On a large robot arm, one foot of the lower arm turns on the hub of a crank beside it. I want a separate journal for that hub. From the cast crank's machined face as zero: a 90 mm pilot bore goes 16 mm into the crank, with eight M12 threads on a 118 mm circle. On the other side, a lip seal for a 170 mm shaft lies between 4 and 19 mm, and a needle bearing's inner ring, 150 bore, 165 outside, 40 wide, sits from 20 to 60. The foot's bore is blind behind it.

Foot and crank swing against each other by some 130°. An emergency stop puts about 230 kN across the bearing. The crank's hub is hollow and must stay dry, while the bearing runs in grease. We build 200 arms a year, one journal in each.

The seal needs a hard, smooth track, which a cast crank does not offer; that is the case for a steel piece. C45 turns well and can be induction-hardened just where the seal runs. Pilot, track and bearing seat are ground in one holding, so they share one axis. That holding is between centres, for pilot and seat lie on opposite sides of the wider track, and a chuck would cover one of them. Each end has a blind 6.3 mm centre hole in its middle, and a pin in the sink of one screw's head turns the piece. The seat is 150.03 mm, a press fit for the ring, and ends 1 mm short of it.

The bearing's middle stands 40 mm off the face, so 230 kN tips the joint with 9.2 kN m. Eight M12 at 55 kN clamp with 440 kN, which keeps the ring-shaped face shut up to about 12 kN m. Friction carries some 66 kN of the side load, and the 14 mm pilot the rest, at roughly 150 MPa on the 12 mm that bear between the chamfers. The pilot's 164 kN act some 7 mm behind the face and add 1.1 kN m, so the face sees 10.3 kN m in all, and still stays shut.

The body is solid across the middle, with 44 mm of steel between its centre holes, and so closes the hollow hub. Its eight screw holes, though, lead from the bearing's grease to the face on the crank, so that face gets flange sealant before the journal is screwed down. The screws' heads are sunk 14 mm, below the end face.

The model, in CadQuery:

```python
"""Crank journal."""

import math
import cadquery as cq

CLEARANCE = {3: 3.4, 4: 4.5, 5: 5.5, 6: 6.6, 8: 9, 10: 11, 12: 13.5, 16: 17.5}
COUNTERBORE = {6: 11, 8: 15, 10: 18, 12: 20, 16: 26}
SLIP, PRESS = 0.03, 0.03  # what a pilot lies under its bore, and a pressed piece over it
DRILL_POINT = 0.3  # length of a drill's point, in diameters

NEEDLE_BEARING, FOOT_SEAL, NEEDLE_Y, FAR_FOOT_Y = (150, 190, 40), (170, 190, 15), 14, 70  # NA4830 and its seal, in a blind bore
JOURNAL_Y, JOURNAL_SPIGOT, JOURNAL_SCREWS = FAR_FOOT_Y + 4, (90, 14), (118, 8, 22.5)  # the face, pilot and screws of the steel journal that carries the lower arm's far foot
JOURNAL_TRACK = JOURNAL_Y - NEEDLE_Y - NEEDLE_BEARING[2]  # from the crank's face to the needle bearing's inner ring
JOURNAL_END, JOURNAL_SINK = JOURNAL_TRACK + NEEDLE_BEARING[2] - 1, 14
CENTRE_HOLE = (6.3, 13.2, 12.5)  # in each end, for grinding between centres: its diameter, that of its cone's mouth, and its depth without the drill's point


def centre_hole(end, way):
    """Corners of a centre hole with a 60 degree cone, from its point out to an end; way is 1 where it runs up into the piece, -1 where it runs down."""
    d, mouth, deep = CENTRE_HOLE
    cone = (mouth - d) / 2 / math.tan(math.radians(30))
    return [(0, end + way * (deep + DRILL_POINT * d)), (d / 2, end + way * deep), (d / 2, end + way * cone), (mouth / 2, end)]


# pilot, seal track and bearing seat: radii
pilot = (JOURNAL_SPIGOT[0] - SLIP) / 2
track = FOOT_SEAL[0] / 2
seat = (NEEDLE_BEARING[0] + PRESS) / 2
foot = -JOURNAL_SPIGOT[1]

journal = (
    cq.Workplane("XZ")
    .polyline([*centre_hole(foot, 1), (pilot - 1, foot), (pilot, foot + 1), (pilot, -0.8)])
    .tangentArcPoint((0.8, 0.8))
    .lineTo(track - 0.5, 0)
    .lineTo(track, 0.5)
    .lineTo(track, JOURNAL_TRACK - 3)
    .lineTo(track - 1.5, JOURNAL_TRACK)
    .lineTo(seat + 0.8, JOURNAL_TRACK)
    .tangentArcPoint((-0.8, 0.8))
    .lineTo(seat, JOURNAL_END - 1)
    .lineTo(seat - 1, JOURNAL_END)
    .polyline(centre_hole(JOURNAL_END, -1)[::-1], includeCurrent=True)
    .close()
    .revolve(360, (0, 0, 0), (0, 1, 0))
)

screw_circle, screw_count, screw_start = JOURNAL_SCREWS
result = (
    journal.faces(">Z")
    .workplane(origin=(0, 0, JOURNAL_END))
    .polarArray(screw_circle / 2, screw_start, 360, screw_count)
    .cboreHole(CLEARANCE[12], COUNTERBORE[12], JOURNAL_SINK)  # their 440 kN keep its face shut up to 12 kN m
)
```
